- Carries the flight pack and the video transmitter under the rear of a quadcopter.
- Positions are in mm from the aircraft's vertical centre line, +y to the rear.
- Hangs from four posts, 5 mm across and tapped M3, at (±24.5, 13) and (±24.5, 57).
- Pack: 105 × 35 × 29 mm, 240 g, lying crosswise, centred at (0, 35). It is changed after every flight and held by two straps, 15 mm wide and 1 mm thick, at x = ±16.
- Transmitter: 54 × 26 × 12 mm, about 30 g with its antenna, centred at (0, 75); it stays on the tray.
- Camera leads pass in front, so keep behind y = 5.
- A hard landing multiplies weights by 3, so the pack presses with 7.1 N.
- Dry weather only. We need 1,000 a year.

First the load: 7.1 N midway between posts 44 mm apart gives 78 N mm. Across a plate 58 mm wide and 1.5 mm thick that is 3.6 MPa, so strength doesn't decide the sheet. I use routed 1.5 mm carbon-epoxy laminate for its low weight and stiffness.

The tray runs from y = 8 to 89, which puts both pack and transmitter on one flat piece. It is only 58 mm wide. The pack overhangs by 23.5 mm at each end, where it needs no support and a hand can grip it.

The strap slots lie in two rows 36 mm apart, the pack's 35 plus one strap thickness, so the straps rise close against its sides. Each is 17.5 mm long for a 15 mm strap. They come within 1.3 mm of the post holes, which is acceptable at this load. A short slot at y = 61.5, just ahead of the transmitter, takes a cable tie round it.

The part in CadQuery (millimetres):

```python
"""Battery tray."""

import cadquery as cq

HOLE_M3 = 3.2
PLATE_T = 1.5
DECK_W = 58
STANDOFF_X = 24.5
TRAY_FRONT, TRAY_REAR, TRAY_POST_Y = 8, 89, (13, 57)
BATTERY, BATTERY_Y = (105, 35, 29), sum(TRAY_POST_Y) / 2
STRAP_X, STRAP_W, STRAP_T = 16, 15, 1
VTX = (54, 26, 12)
VTX_Y = 75
TRAY_POSTS = [(x, y) for x in (-STANDOFF_X, STANDOFF_X) for y in TRAY_POST_Y]

tray = (
    cq.Workplane("XY")
    .center(0, (TRAY_FRONT + TRAY_REAR) / 2)
    .rect(DECK_W, TRAY_REAR - TRAY_FRONT)
    .extrude(PLATE_T)
    .edges("|Z")
    .fillet(3)
)
tray = tray.cut(
    cq.Workplane("XY").pushPoints(TRAY_POSTS).circle(HOLE_M3 / 2).extrude(PLATE_T)
)
# straps
tray = tray.cut(
    cq.Workplane("XY")
    .center(0, BATTERY_Y)
    .rarray(2 * STRAP_X, BATTERY[1] + STRAP_T, 2, 2)
    .slot2D(STRAP_W + 2.5, 2.5)
    .extrude(PLATE_T)
)
# tie round the transmitter
tray = tray.cut(
    cq.Workplane("XY")
    .center(0, VTX_Y - VTX[1] / 2 - 0.5)
    .slot2D(6, 2.5)
    .extrude(PLATE_T)
)

result = tray
```
